- Makes a hand-set joint of a toy robot click every 10° and hold 0.26 N m. Three joints in each robot use it; 90,000 a year.
- Datum: the joint's grooved face, z = 0, on the post's axis.
- Grooved face: 36 radial V grooves, radius 7 to 9.5, 0.5 deep, 45° flanks. It turns.
- Post: 8 mm diameter, fixed.
- Two fixed keys, opposite each other: 2.4 wide, radius 11 to 14.2, up to z = 3.6. They stop this part from turning; a set joint may have 1° of play.
- Spring: 10.6 outside, from z = 2.0 to a fixed seat at z = 8.5, 13.4 across. It presses with 16 N, and 18 N at the crests.
- Room: beyond radius 10.5 only within 25° of each key, out to radius 15.
- The part must not lift by more than 0.8 mm.
- Greased, indoors.

This part slides and turns against its neighbours under load, so it is moulded in acetal.

Twelve ridges, 0.5 mm high with 45° flanks, drop into every third groove; the joint still clicks at each 10°.

Two forked ears straddle the keys. The holding torque puts 0.26 N m / 25.2 mm = 10 N on each. Their prongs are 2 by 2 mm and see about 15 MPa at the root. The forks leave 0.1 mm a side, which at 12.6 mm radius gives 0.9° of play and lets the ring rise freely. The ears are the only parts beyond radius 9.5, so they use just the room beside the keys.

The disc is 2 mm thick, with an 8.3 mm bore on the post. A skirt round the spring centres it and ends at z = 7.7. The ring can lift 0.8 mm before it meets the seat: enough for the 0.5 mm crests, with 0.3 mm to spare.

The model, in OpenSCAD:

```openscad
// Click ring.

$fn = 96;

PLAY = 0.15;  // a side, in journals and seats
GAP = 0.3;  // between a key's inner end and the floor of its fork
LEAD_IN = 0.4;
POST_D = 8;
RIDGE_HIGH = 0.5;
RIDGE_COUNT = 12;
SMALL_TEETH = [7, 9.5, 36];  // inner radius, outer radius, grooves: a click each 10 degrees, 0.26 N m; a spread arm with its load asks 0.08
SMALL_KEYS = [11, 14.2];
CLICK_KEY = 2.4;
CLICK_KEY_PLAY = 0.1;
PRONG = 2;
RING_THICK = 2;
RING_LIFT = 0.8;
SPRING_D = 10.6;
SPRING_FITTED = 6.5;
SPRING_SEAT_D = 13.4;
CLICK_STACK = RING_THICK + SPRING_FITTED;

eps = 0.01;

r0 = SMALL_TEETH[0];
r1 = SMALL_TEETH[1];
skirt = SPRING_D / 2 + 0.3;
top = CLICK_STACK - RING_LIFT;
slot = CLICK_KEY + 2 * CLICK_KEY_PLAY;

// Radial V-shaped teeth that stand to both sides of z = 0.
module ridges(r0, r1, count) {
    for (k = [0 : count - 1])
        rotate(k * 360 / count)
            translate([r0, 0, 0])
                rotate([90, 0, 90])
                    linear_extrude(r1 - r0)
                        circle(RIDGE_HIGH, $fn = 4);
}

// A bore about z, up from its chamfered mouth at z = 0.
module socket(long, d) {
    r = d / 2;
    rotate_extrude()
        polygon([
            [0, -eps], [r + LEAD_IN + eps, -eps], [r, LEAD_IN],
            [r, long + eps], [0, long + eps]
        ]);
}

module ears() {
    difference() {
        intersection() {
            square([slot + 2 * PRONG, 2 * SMALL_KEYS[1] + 2 * eps], center = true);
            circle(SMALL_KEYS[1]);
        }
        for (y = [-SMALL_KEYS[1], SMALL_KEYS[1]])
            translate([0, y])
                square([slot, 2 * (SMALL_KEYS[1] - SMALL_KEYS[0] + GAP)], center = true);
    }
}

difference() {
    union() {
        rotate_extrude()
            polygon([
                [0, 0], [r1, 0], [r1, RING_THICK],
                [SPRING_SEAT_D / 2 + 0.1, RING_THICK + 1], [SPRING_SEAT_D / 2, top],
                [skirt + 0.1, top], [skirt, RING_THICK], [0, RING_THICK]
            ]);
        linear_extrude(RING_THICK) ears();
        ridges(r0 + 0.2, r1 - 0.2, RIDGE_COUNT);
    }
    socket(RING_THICK, POST_D + 2 * PLAY);
}
```
